Top of a drone's slide-in battery pack, which must lock itself in the body and come out by hand. Datum in mm: y rearward from the front of the pack's tray, z up from the tray's rim.
- Tray: 28 wide, 80.4 long, walls 1, closed for good once the cells are in.
- At the tray's rear the rim is cut down by 2.7 over a width of 13.
- The body's door has its upper edge at z 1.25. The wall above it runs from y 78.2 to 79.5, and the pack must lock behind it.
- The pack goes in front end first, along y.
- Release by one thumb with about 5 N, from outside the body.
- It must survive daily pack changes at 0 to 40 °C.
- 100,000 a year.

The lock and the lid can be one piece, which saves a spring and a step on the line. I mould it in ABS: a 1 mm plate with two tongues underneath that locate it in the tray for ultrasonic welding. Flat on the tray's rim, the plate would have nothing to start the melt, and the weld would be weak and uneven. So a pointed ridge, 0.3 mm high and 0.4 mm wide at its foot, runs under the plate along the middle of the tray's 1 mm rim, except at the corners and the latch. It melts to a film of at most 0.3 × 0.4 / 2 / 1 = 0.06 mm, which the 0.25 mm between plate and door easily takes.

Two slots free a latch 12 mm wide and 1.6 mm thick at the rear. Its barb stands 1.35 mm above the plate and catches 1.1 mm behind the door's edge. From root to barb is 16.4 mm, so passing the door strains the plastic by 1.5 × 1.6 × 1.1 / 16.4² = 1.0 %, which ABS takes repeatedly. Pressed at its tail, 21.7 mm from the root, the latch frees at about 4.5 N.

The tail reaches 2.8 mm beyond the tray, outside the body, where a thumb finds it. The barb's front is a ramp, so pushing the pack home bends the latch by itself. The plate is thickened ahead of the latch's root, and the front edge has a small chamfer to find the door.

The part in FreeCAD (millimetres):

```python
"""Battery lid. The brief's datum, the front of the tray at its rim, lies at y -2, z 24.9 here."""

import FreeCAD as App
import Part
from FreeCAD import Vector

HULL_TAIL = 77.5
PACK_W, PACK_Y, PACK_Z, PACK_WALL = 28, (-2, 78.4), (11.45, 24.9), 1
LATCH_W = 12
LATCH_T = 1.6
LATCH_ROOT = 59.5
LATCH_BARB = 1.35
LATCH_TAB = 2.8
PACK_LEAD = (0.35, 1)
WELD_RIDGE = (0.4, 0.3)  # width at its foot, height


def block(x0, x1, y0, y1, z0, z1):
    return Part.makeBox(x1 - x0, y1 - y0, z1 - z0, Vector(x0, y0, z0))


def rounded_block(x0, x1, y0, y1, z0, z1, r):
    """A block with its four upright edges rounded."""
    shape = block(x0, x1, y0, y1, z0, z1)
    return shape.makeFillet(r, [e for e in shape.Edges if e.BoundBox.ZLength > 0.1])


def across(points, x0=-70, x1=70):
    """A side view (y, z), drawn along x."""
    corners = [Vector(x0, y, z) for y, z in points]
    return Part.Face(Part.makePolygon(corners + corners[:1])).extrude(Vector(x1 - x0, 0, 0))


def paired(shape):
    """A feature of one side, and its mirror image."""
    return [shape, shape.mirror(Vector(0, 0, 0), Vector(1, 0, 0))]


def pack_lead(z, size, way):
    """The chamfer across the pack's front edge at height z, which is its top (1) or its bottom (-1)."""
    y = PACK_Y[0]
    return across([(y - 0.5, z - way * (size + 0.25)), (y + 2 * size + 1, z + way * 0.5), (y - 0.5, z + way * 0.5)])


def weld_ridge(y, x0, x1):
    """A pointed ridge under the plate, drawn along x, which starts the weld's melt."""
    wide, high = WELD_RIDGE
    return across([(y - wide / 2, PACK_Z[1]), (y, PACK_Z[1] - high), (y + wide / 2, PACK_Z[1])], x0, x1)


def make_battery_lid():
    low, top, catch, end = PACK_Z[1], PACK_Z[1] + PACK_WALL, HULL_TAIL - 1.6, PACK_Y[1] + LATCH_TAB
    under, lip = top - LATCH_T, PACK_W / 2 - PACK_WALL - 0.15

    lid = rounded_block(-PACK_W / 2, PACK_W / 2, PACK_Y[0], PACK_Y[1], low, top, 2)
    lid = lid.cut(pack_lead(top, PACK_LEAD[0], 1))

    ribs = paired(block(lip - 0.95, lip, PACK_Y[0] + 3, PACK_Y[1] - 3, low - 0.7, low))  # tongues that locate it for welding
    middle = PACK_WALL / 2  # of the tray's rim, which the weld's ridge follows between the corners and beside the latch
    ribs.append(weld_ridge(PACK_Y[0] + middle, 2 - PACK_W / 2, PACK_W / 2 - 2))
    ribs += paired(weld_ridge(PACK_Y[1] - middle, LATCH_W / 2 + 1.5, PACK_W / 2 - 2))
    for side in (middle - PACK_W / 2, PACK_W / 2 - middle):
        ribs.append(weld_ridge(side, PACK_Y[0] + 2, PACK_Y[1] - 2).rotated(Vector(0, 0, 0), Vector(0, 0, 1), 90))
    ribs.append(across([(LATCH_ROOT - 6, low), (LATCH_ROOT - 3, under), (LATCH_ROOT + 1, under), (LATCH_ROOT + 1, low)],
                       0.5 - lip, lip - 0.5))  # stiffens the latch's root
    lid = lid.fuse(ribs).removeSplitter()

    lid = lid.cut(paired(rounded_block(LATCH_W / 2, LATCH_W / 2 + 1, LATCH_ROOT, PACK_Y[1] + 1, under, top, 0.4)))
    latch = across([(LATCH_ROOT - 1, top), (catch - 3.6, top), (catch - 0.4, top + LATCH_BARB), (catch, top + LATCH_BARB),
                    (catch, top), (end - 1.8, top), (end - 1.3, top + 0.6), (end, top + 0.6), (end, under),
                    (LATCH_ROOT - 1, under)], -LATCH_W / 2, LATCH_W / 2)
    return lid.fuse(latch).removeSplitter()


result = make_battery_lid()
Part.show(result)
```
